- What the wearer's fingertip presses to take a prosthetic hand off its wrist.
- Datum: the wrist axis; the part moves 1.9 mm straight toward it.
- It rides on the latch's tongue, 4 mm wide and 1.5 mm thick, whose tip is 24.8 mm from the axis.
- Inward travel ends on the wrist's cup, 21.25 mm in radius, which lies below the tongue's level.
- The slot it moves in is 8 mm wide. Its inner end is a half round of 4 mm radius, centred 23.5 mm from the axis. The collar's outer face is at 26.5 mm, and the part must stay under that, so that a table edge can't press it home.
- Force: 5 N at rest, 9 N at release, which comes after 1.4 mm.
- Sweat, skin and dirt. 500 a year.

With 9 N at most, strength decides nothing here. Fit and feel do. The button is turned from 6061 aluminium, slotted on the mill and anodised black.

It is 7 mm across, which leaves 0.5 mm each side in the slot, and 2.9 mm long. At rest it reaches from 23.1 to 26.0 mm, so its face lies half a millimetre under the collar. The front edge has a 1 mm radius for the fingertip.

A slot 1.6 mm high and 1.7 mm deep runs straight across the back and takes the latch's tongue, with 0.1 mm for adhesive. It leaves 1.2 mm of metal in front. A slot across the full width needs only one pass of a cutter. The back face below the slot meets the cup and ends the stroke, after 1.85 mm. The latch has let go by then, with almost 0.5 mm to spare. For this the back edge has a 0.5 mm chamfer. A square edge would still be 6.8 mm wide beside the tongue's slot, and its sharp corners would meet the round end of the slot that the button moves in after 1.7 mm, and take the stop. With the button in the middle, the chamfer clears the round end by 0.17 mm. If a fingertip pushes it to one side, the round end leads it back.

The model, in CadQuery:

```python
"""Release button. The origin is the middle of its back face, 23.1 mm from the wrist axis at rest; z points away from that axis, and y runs along it."""

import cadquery as cq

LATCH_T = 1.5
RELEASE_D = 7
RELEASE_L = 2.9
RELEASE_SLOT = 1.7
RELEASE_CHAMFER = 0.5  # on the back edge, so that it clears the round end of the slot and the back face meets the cup

slot = cq.Workplane("XY").box(10, LATCH_T + 0.1, RELEASE_SLOT, centered=(True, True, False))

result = (
    cq.Workplane("XY")
    .circle(RELEASE_D / 2)
    .extrude(RELEASE_L)
    .faces("<Z").edges().chamfer(RELEASE_CHAMFER)
    .faces(">Z").edges().fillet(1)
    .cut(slot)
)
```
